In the robot's forearm roll joint, a thin tube guards the wires from a fast shaft. Its rear end needs a bearing, and the wires need a soft way out behind it. One piece should do both.

Measure from the front face of the fixed plate that holds it, which is 14 mm thick. The plate's bore is 26 mm from 8.5 mm to the rear face, and wider in front of that. The fast shaft surrounds your part up to 7 mm, with a bore of 28 mm. The guard tube comes from the front and ends at 9 mm. It is 22.225 mm outside and 19.225 mm inside, turns 180° each way at up to 270°/s, and rests on you with less than 1 N. The wire bundle is 9 mm thick and its plugs need 18 mm. 400 a year.

The load is under 1 N and the tube's surface moves at about 50 mm/s, so a plain acetal bush is bearing enough. It needs no grease and is soft on the wires. It is turned from bar.

Outside it is 26.08 mm, a light press in the plate's last 5.5 mm. The rest reaches forward inside the fast shaft, with nearly 1 mm of gap all round.

The socket for the tube is 22.5 mm, which leaves 0.275 mm of play, and about 0.19 mm at the tube's very end, where the plate squeezes the bush. It opens to 24.1 mm at the front, because the tube is entered blind. Its floor lies at 10 mm, so the tube's end has 1 mm to spare.

Behind the floor the passage is 18.2 mm, smaller than the tube's inside, so the wires leave over acetal and not over the tube's cut edge. It flares to 21 mm at the rear face, like a bell.

The 0.2 mm over the plugs' 18 mm is there for the press, which closes the passage by about 0.08 mm. A passage turned to 18 mm would shrink to 17.92 mm and stop the plugs. This one keeps 18.1 mm in the plate.

The part in CadQuery (millimetres):

```python
"""Tube bush. It carries the guard tube's rear end, and leads the wires out over a bell mouth."""

import cadquery as cq

SOFT_PRESS = 0.08
LEAD_IN = 0.5

FOREARM = 640
J4_PLATE_SEAT = 82
J4_PLATE_THICKNESS = 14
GUARD_FROM = 410
GUARD_LENGTH = 321
TUBE_BUSH, TUBE_BUSH_SOCKET, TUBE_BUSH_MOUTH = 26, 22.5, 18.2  # the press closes the mouth to 18.1; the plugs need 18

TUBE_BUSH_FLOOR = GUARD_FROM + GUARD_LENGTH - FOREARM - J4_PLATE_SEAT + 1
TUBE_BUSH_RADIUS = (TUBE_BUSH + SOFT_PRESS) / 2
TUBE_BUSH_OUTSIDE = [
    (TUBE_BUSH_RADIUS - LEAD_IN, 0),
    (TUBE_BUSH_RADIUS, LEAD_IN),
    (TUBE_BUSH_RADIUS, J4_PLATE_THICKNESS - LEAD_IN),
    (TUBE_BUSH_RADIUS - LEAD_IN, J4_PLATE_THICKNESS),
]
TUBE_BUSH_INSIDE = [
    (TUBE_BUSH_SOCKET / 2 + 0.8, 0),
    (TUBE_BUSH_SOCKET / 2, 2),
    (TUBE_BUSH_SOCKET / 2, TUBE_BUSH_FLOOR),
    (TUBE_BUSH_MOUTH / 2 + 0.6, TUBE_BUSH_FLOOR),
    *[(TUBE_BUSH_MOUTH / 2 + flare, J4_PLATE_THICKNESS - z) for flare, z in ((0, 3), (0, 2.2), (0.4, 0.9), (1.4, 0))],
]

bush = (
    cq.Workplane("XZ")
    .polyline(TUBE_BUSH_OUTSIDE + TUBE_BUSH_INSIDE[::-1])
    .close()
    .revolve(360, (0, 0, 0), (0, 1, 0))
)

result = bush
```
